A sweeping roller hangs on a rocker whose cross shaft is a 22.225 mm bright bar. This piece sits on the shaft and turns it, so that a push rod can raise the roller.

The rod works an 8 mm pin, which swings about the shaft at a radius of 45 mm. The pin must push the piece down to lift the roller. When the ground raises the roller, the piece must be able to move up to 12° further down than the pin.

Two links that carry the pin stand 20.6 mm apart, and the piece lies between them. Keep within 78 mm of the shaft's axis, since the rod's eye is beyond that. The shaft is slid in lengthwise through the frame after this piece is in place, and must come out again.

The rod gives at most 68 N m at the shaft. Road dust gets everywhere here. 100 a year.

The pin must lift in one direction and let go in the other, so the piece ends in a fork. The notch is 8.4 mm wide for the pin and fans out over 12°. At rest the pin lies on the lower finger, and the upper one ends the free movement.

At 45 mm, 68 N m puts 1.5 kN on a finger. S235, 12.7 mm thick, leaves each finger 11 mm deep beside the pin, and 1500 / 140 gives 11 MPa in shear. The thickness also leaves room for spacers between the links.

The outline is laser-cut, and the bore is then reamed to 22.25 mm, a close fit on the bar. Since the shaft must slide out again, the hub isn't welded. A 6 mm hole goes across hub and shaft for a spring pin, which carries 68 / 0.0222 = 3.1 kN on each side.

The part in CadQuery (millimetres):

```python
"""Rocker tail. Pinned to the shaft. The pin lifts the roller by the fork's lower finger; at work the roller lies on the ground by its weight.
Drawn at its place in the machine: y runs to the rear, z up, and the shaft's axis lies along x at y = 430, z = 195."""

import math
import cadquery as cq

ARM_TAIL = (440, 218)
FLOAT, FLOAT_SLOT = 12, 8.4  # degrees that the roller can rise off the pin that lifts it, about 40 mm at the roller; width of the notch
SLAB = 12.7
ROCKER = (430, 195)
LIFT_X = -251
LIFT_Y = 342
LIFT_PUSH = 45
LIFT_HUB = 40
TAIL_BORE = 22.25

LIFT_PIN = (LIFT_Y, ARM_TAIL[1])  # in the push rod's eye; the fork's pin lies on the line from the shaft to it
LIFT_WAY = math.atan2(LIFT_PIN[1] - ROCKER[1], LIFT_PIN[0] - ROCKER[0])
TAIL_DOWEL = cq.Plane(
    origin=(LIFT_X, *ROCKER),
    xDir=(1, 0, 0),
    normal=(0, math.sin(LIFT_WAY), -math.cos(LIFT_WAY)),
)

# x runs from the shaft along the middle of the fork
half = math.radians(FLOAT / 2)
middle = LIFT_WAY - half
fork = cq.Plane(
    origin=(LIFT_X, *ROCKER),
    xDir=(0, math.cos(middle), math.sin(middle)),
    normal=(1, 0, 0),
)

ends = [
    (radius * math.cos(angle), radius * math.sin(angle))
    for radius, angle in (
        (LIFT_PUSH, -half),
        (2 * LIFT_PUSH, -half),
        (2 * LIFT_PUSH, half),
        (LIFT_PUSH, half),
    )
]
notch = (
    cq.Workplane(fork)
    .polyline(ends)
    .close()
    .offset2D(FLOAT_SLOT / 2, "arc")
    .extrude(SLAB, both=True)
)
dowel = cq.Workplane(TAIL_DOWEL).circle(6 / 2).extrude(LIFT_HUB, both=True)

tail = (
    cq.Workplane(fork)
    .moveTo(LIFT_PUSH / 2, 0)
    .slot2D(LIFT_PUSH + LIFT_HUB, LIFT_HUB)
    .moveTo(0, 0)
    .circle(TAIL_BORE / 2)
    .extrude(SLAB / 2, both=True)
    .cut(notch)
    .cut(dowel)
)

result = tail
```
